- Lid under a toy that keeps four button cells in during a fall: 125 N downward at y −9.7, briefly. Only a screwdriver may open it.
- Datum: paper, midway between the wheels; x left, y rear, z up; mm.
- Chassis floor: z 5 to 6.2. Openings at x ±14.9, 4 wide, y −16.5 to −12.7; free space above them forward to y −18.1.
- M2 nut above the floor at (0,0). Countersunk screw, head 3.8, neck 1.5, which must stay with the lid.
- Cells: 11.6 across, at (±6.6,−9.7).
- The lid carries their brass link, 0.25 thick, with 1.5 holes at (0,−6) and (0,−13.4).
- Gear wells hang below the floor: x ±9.8 to ±15.3, y ±5, but cut back to 6.4 from each cell's centre.
- Sensor hoods begin at y −16.9, and the roller between them at y −16.7. Stay above z 2.
- 200,000 a year.

One screw is quick for a parent, so the front edge hooks in and the screw closes the rear. By leverage the screw takes 54 N and each of two hooks 35 N.

The lid is injection-moulded ABS, 2.4 mm thick, with its underside at z 2.6. The 10 mm tongue to the screw sees 54 × 3 / 9.6 = 17 MPa. Each hook is 3.6 mm wide with a 1.4 mm toe over the floor. Its stem sees about 25 MPa nominal. The corner under the toe has only a 0.25 mm radius and may yield slightly, so 125 N is a brief rating, still to be tested.

The hooks' backs lean 0.8 mm forward, which lets them pass the openings with the lid tilted. The front edge is bevelled to swing clear of the roller and hoods, and the plate is cut away round the gear wells.

A 1.8 mm hole passes the screw's neck but not its thread. Two 1.4 mm studs are hot-staked over the brass link.

The model, in CadQuery:

```python
"""Cell door."""

import cadquery as cq

SIDES = (1, -1)  # left, right
HEM = 5
BAY_X = 9.8
AXLE_GEAR_X = 11.2
RIB = 1.2
FLOOR = HEM + RIB
TROUGH_R = 4.4
SCREW_D = 2
POCKET_D = 12.2
CELL_X, CELL_Y = 6.6, -9.7
BRIDGE = (18.4, 4.4, 0.25)
STUD_Y, STUD_D, STUD_HEAD = 3.7, 1.4, (2.2, 0.45)  # the studs stand between the two stacks, clear of the cells
DOOR_T = 2.4
DOOR_SCREW = (0, 0)
HOOK_X, HOOK_W, HOOK_T, HOOK_TOE, DOOR_FRONT = 14.9, 3.6, 2.4, 1.4, -16.4
HOOK_TOP = FLOOR + 2
HOOK_LEAN = 0.8  # the hooks' backs lean forward, so that they pass the floor's openings with the door tilted
HOOK_ROOT, DOOR_CORNER = 0.25, DOOR_T / 2  # radii under the hooks' toes and in the door's inside corners, which hold the cells in a fall
DOOR_W = 2 * HOOK_X + HOOK_W  # flush with the hooks' outer sides


def level(z):
    return cq.Workplane("XY", origin=(0, 0, z))


def flank(x):
    """The view from the left (y, z) at x; it extrudes to the left."""
    return cq.Workplane("YZ", origin=(x, 0, 0))


pocket_w = 2 * (CELL_Y - DOOR_FRONT)
lid = level(HEM).center(0, CELL_Y).slot2D(2 * CELL_X + pocket_w, pocket_w).extrude(-DOOR_T)
lid = lid.union(
    level(HEM).center(0, DOOR_FRONT + 3.7).rect(DOOR_W, 7.4).extrude(-DOOR_T).edges("|Z").fillet(0.3)
)
lid = lid.union(level(HEM).center(DOOR_SCREW[0], DOOR_SCREW[1] - 2).slot2D(14, 10, 90).extrude(-DOOR_T))
lid = lid.cut(  # clears the gear wells
    level(HEM)
    .pushPoints([(s * (AXLE_GEAR_X + 1.5), 0) for s in SIDES])
    .rect(6.2, 2 * TROUGH_R + 1.7)
    .extrude(-DOOR_T)
)
lid = (
    lid.edges("|Z")
    .edges(cq.selectors.BoxSelector((-6, CELL_Y, 0), (6, CELL_Y + POCKET_D / 2 + 1, HEM)))
    .fillet(1.5)
)
corners = [(s * x, y) for s in SIDES for x, y in ((BAY_X, -TROUGH_R - 1), (2 * CELL_X, CELL_Y))]  # at the gear wells and behind the hooks
inside = [
    lid.edges("|Z").edges(cq.selectors.NearestToPointSelector((x, y, HEM - DOOR_T / 2))).val()
    for x, y in corners
]
lid = lid.newObject(inside).fillet(DOOR_CORNER)

# bevel, so that it swings clear of roller and hoods
lid = lid.cut(
    flank(-DOOR_W)
    .polyline([(DOOR_FRONT, HEM - 0.6), (DOOR_FRONT, HEM - DOOR_T), (DOOR_FRONT + 1.1, HEM - DOOR_T)])
    .close()
    .extrude(2 * DOOR_W)
)
for side in SIDES:  # no corner catches
    lid = lid.cut(
        cq.Workplane("XY")
        .box(1.5, 2 * POCKET_D, 1.5)
        .rotate((0, 0, 0), (0, 1, 0), 45)
        .translate((side * DOOR_W / 2, CELL_Y, HEM - DOOR_T))
    )

back, toe, seat = DOOR_FRONT + HOOK_T, DOOR_FRONT - HOOK_TOE, FLOOR + 0.1
hook = (
    flank(HOOK_X - HOOK_W / 2)
    .polyline([
        (DOOR_FRONT, HEM), (back + 0.8, HEM), (back, HEM + 0.8), (back - HOOK_LEAN, HOOK_TOP),
        (toe, HOOK_TOP), (toe, seat + 0.2), (toe + 0.2, seat), (DOOR_FRONT, seat),
    ])
    .close()
    .extrude(HOOK_W)
    .edges(cq.selectors.NearestToPointSelector((HOOK_X, DOOR_FRONT, seat)))
    .fillet(HOOK_ROOT)
)
lid = lid.union(hook).union(hook.mirror("YZ"))

lid = lid.copyWorkplane(cq.Workplane("YX", origin=(*DOOR_SCREW, HEM - DOOR_T))).cskHole(
    SCREW_D - 0.2, 2 * SCREW_D, 90
)

head_d, head_h = STUD_HEAD
studs = [(0, CELL_Y + s * STUD_Y) for s in SIDES]  # studs that are staked over the bridge
lid = lid.union(level(HEM).pushPoints(studs).circle(STUD_D / 2).extrude(BRIDGE[2]))
lid = lid.union(level(HEM + BRIDGE[2]).pushPoints(studs).circle(head_d / 2).extrude(head_h))

result = lid
```
